- Needed: 300 a year, one on the side of each robot's floor stand.
- Job: a raised field for the machine's name, to be read from outside the fence.
- Seat: the flat outer face of a steel box beam with a 5 mm wall, 140 mm high. Corner plates leave 340 mm free between them.
- It carries no load, but gets knocked by pallets and trolleys.
- It is painted together with the stand.

Nothing here needs strength, only a flat field that survives knocks. A plain rectangle of S235, cut by laser, can be welded to the beam before painting, so no screws come loose and no edge lifts.

I make it 190 × 46 mm, well inside the free width and height, which leaves room for a weld all round. The 8 mm thickness makes the field stand clear of the beam and keeps it flat under the weld's heat; thin sheet would buckle. It weighs 190 × 46 × 8 mm³ × 7.85 g/cm³ = 0.55 kg.

The corners have a 4 mm radius, so that paint holds on them. There are no screw holes, since the weld holds the plate. Even two 9 mm holes would let water into the gap behind it, from where rust would run over the paint; without them, the weld all round closes the gap.

The part in build123d (millimetres):

```python
"""Name plate."""

import math
from collections import namedtuple
from build123d import *

def ring(count, pcd, start=0.0, centre=(0, 0)):
    """Points evenly spaced on a bolt circle."""
    turns = [math.radians(start + 360 * k / count) for k in range(count)]
    return [(centre[0] + pcd / 2 * math.cos(t), centre[1] + pcd / 2 * math.sin(t)) for t in turns]


def grid(across, along, centre=(0, 0)):
    """The four corners of a rectangle."""
    return [(centre[0] + a * across / 2, centre[1] + b * along / 2) for a, b in ((1, 1), (-1, 1), (-1, -1), (1, -1))]


def oblong(u0, u1, v0, v1, r=0):
    """A rectangle with round corners. An outline is a list of circles (u, v, r), anticlockwise, joined by tangents; r < 0 is hollow."""
    return [(u1 - r, v1 - r, r), (u0 + r, v1 - r, r), (u0 + r, v0 + r, r), (u1 - r, v0 + r, r)]


def centred(size, r, at=(0, 0)):
    return oblong(at[0] - size[0] / 2, at[0] + size[0] / 2, at[1] - size[1] / 2, at[1] + size[1] / 2, r)


ORIGIN = (0, 0)
CLEAR = {3: 3.4, 4: 4.5, 5: 5.5, 6: 6.6, 8: 9, 10: 11, 12: 13.5, 16: 17.5, 20: 22}
Motor = namedtuple("Motor", "side corner flange body brake encoder encoder_d spigot pcd screw shaft reach key")
SMALL = Motor(100, 135, 10, 105, 35, 30, 76, 95, 115, 8, 19, 45, (6, 2.8))  # 2 kW, 6.4 N m
PAD = 160
PAD_PLATE = 25
FOOT = 260
FOOT_T = 20
GUSSET_T = 8
ANCHORS = [(100, 100), (-100, 100), (100, -100)]  # for M20 floor anchors
GUSSET = [(295, -92), (171, -92), (171, -170), (215, -222), (295, -222)]
NAME_PLATE = (190, 46)
NAME_PLATE_T = 8
PANEL, PANEL_T, PANEL_Z = (350, 186), 4, 114
PANEL_HOLES = [(y, PANEL_Z + z) for y in (-164, -55, 55, 164) for z in (-83, 83)] + ring(2, 328, 0, (0, PANEL_Z))
SOCKETS = [(-110, PANEL_Z), (-45, PANEL_Z)]
SOCKET_CUT = (35, 86)
PANEL_OPENING = oblong(-150, 150, PANEL_Z - 70, PANEL_Z + 70, 15)
GASKET_T = 2
DOG = oblong(242, 286, -58, 58, 12)
DOG_T = 25
PIN_WASHER = (58, 6)
HATCH = oblong(-10, 224, -70, 70, 20)
HATCH_T = 2
HATCH_HOLES = [(x, z) for x in (24, 107, 190) for z in (-64, 64)]
PLATE = (138, 102)
PLATE_T = 10
PLATE_HOLES = (120, 56)
TAKE_UP = 2
SIDE_PLATE, SIDE_PLATE_AT, SIDE_PLATE_T = (118, 286), (-8, -296), 2
SIDE_PLATE_HOLES = [(SIDE_PLATE_AT[0] + x, SIDE_PLATE_AT[1] + z) for x in (-52, 52) for z in (-132, 0, 132)]
KEEPER_T, KEEPER_HOLES = 4, ring(4, 58)


def spot(side, at, h):
    """The point at (u, v) across an axis, and h along it."""
    return Vector({"X": (h, at[0], at[1]), "Y": (at[0], h, at[1]), "Z": (at[0], at[1], h)}[side[-1]])


def tangents(outline):
    """For each circle of an outline: where the line before it arrives, the middle of its arc, and where the next line leaves."""
    normals = []
    for (u0, v0, r0), (u1, v1, r1) in zip(outline, outline[1:] + outline[:1]):
        normals.append(math.atan2(v1 - v0, u1 - u0) - math.acos((r0 - r1) / math.hypot(u1 - u0, v1 - v0)))
    arcs = []
    for (u, v, r), a, b in zip(outline, normals[-1:] + normals, normals):
        sweep = (b - a) % math.tau if r >= 0 else -((a - b) % math.tau)
        arcs.append([(u + r * math.cos(t), v + r * math.sin(t)) for t in (a, a + sweep / 2, b)])
    return arcs


def filleted(points, r):
    """The outline of a polygon, anticlockwise, with every corner rounded."""
    outline = []
    for before, corner, after in zip(points[-1:] + points, points, points[1:] + points[:1]):
        a, b = (Vector(before) - Vector(corner)).normalized(), (Vector(after) - Vector(corner)).normalized()
        centre = Vector(corner) + (a + b) * (r / abs(a.cross(b).Z))
        outline.append((centre.X, centre.Y, math.copysign(r, b.cross(a).Z)))
    return outline


def sketch(side, outline, h):
    """The face inside an outline."""
    arcs, edges = [[spot(side, p, h) for p in arc] for arc in tangents(outline)], []
    for arc, following in zip(arcs, arcs[1:] + arcs[:1]):
        if (arc[0] - arc[2]).length > 1e-6:
            edges.append(Edge.make_three_point_arc(*arc))
        edges.append(Edge.make_line(arc[2], following[0]))
    return Face(Wire(edges))


def softened(solid, side, edge):
    """Rounds the rims of a prism: edge is one radius, or one for the low and one for the high end."""
    for end, radius in zip((0, -1), edge if isinstance(edge, tuple) else (edge, edge)):
        if radius:
            solid = solid.fillet(radius, solid.faces().sort_by({"X": Axis.X, "Y": Axis.Y, "Z": Axis.Z}[side[-1]])[end].edges())
    return solid


def slab(side, outline, h0, h1, edge=0):
    return softened(Solid.extrude(sketch(side, outline, h0), spot(side, ORIGIN, h1 - h0)), side, edge)


def disc(side, at, d, h0, h1, edge=0):
    start = Plane(spot(side, at, min(h0, h1)), spot(side, (1, 0), 0), spot(side, ORIGIN, 1))
    return softened(Solid.make_cylinder(d / 2, abs(h1 - h0), start), side, edge)


def cut(*solids):
    add(list(solids), mode=Mode.SUBTRACT)


def bored(points, d):
    return [[(*p, d / 2)] for p in points]


FLATS = {
    "top pad": (PAD_PLATE, centred((PAD, PAD), 14), []),
    "foot plate": (FOOT_T, centred((FOOT, FOOT), 15), bored(ANCHORS, 24) + bored([ORIGIN], 40)),
    "gusset": (GUSSET_T, filleted(GUSSET, 4), []),
    "name plate": (NAME_PLATE_T, centred(NAME_PLATE, 4), []),  # no holes, so that the weld all round keeps water out
    "connector plate": (PANEL_T, centred(PANEL, 8, (0, PANEL_Z)), bored(PANEL_HOLES, CLEAR[6]) + [centred(SOCKET_CUT, 3, at) for at in SOCKETS]),
    "panel gasket": (GASKET_T, centred(PANEL, 8, (0, PANEL_Z)), bored(PANEL_HOLES, CLEAR[6]) + [PANEL_OPENING]),
    "stop dog": (DOG_T, DOG, []),
    "pin washer": (PIN_WASHER[1], [(0, 0, PIN_WASHER[0] / 2)], bored([ORIGIN], CLEAR[12])),
    "motor plate": (PLATE_T, centred(PLATE, 8), bored([ORIGIN], SMALL.spigot + 0.5) + [[(u - TAKE_UP, v, 3.6), (u + TAKE_UP, v, 3.6)] for u, v in grid(*PLATE_HOLES)]),  # slots to tension the belt
    "hatch": (HATCH_T, HATCH, bored(HATCH_HOLES, CLEAR[5])),
    "side plate": (SIDE_PLATE_T, centred(SIDE_PLATE, 4, SIDE_PLATE_AT), bored(SIDE_PLATE_HOLES, CLEAR[4])),
    "bearing keeper": (KEEPER_T, [(0, 0, 36)], bored([ORIGIN], 26) + bored(KEEPER_HOLES, CLEAR[4])),
}
name = "name plate"

thickness, outline, cutouts = FLATS[name]
prism = lambda shape: slab("Z", shape, 0, thickness) if len(shape) > 1 else disc("Z", shape[0][:2], 2 * shape[0][2], 0, thickness)
with BuildPart() as plate:
    add(prism(outline))
    if cutouts:
        cut(*map(prism, cutouts))

result = plate.part
```
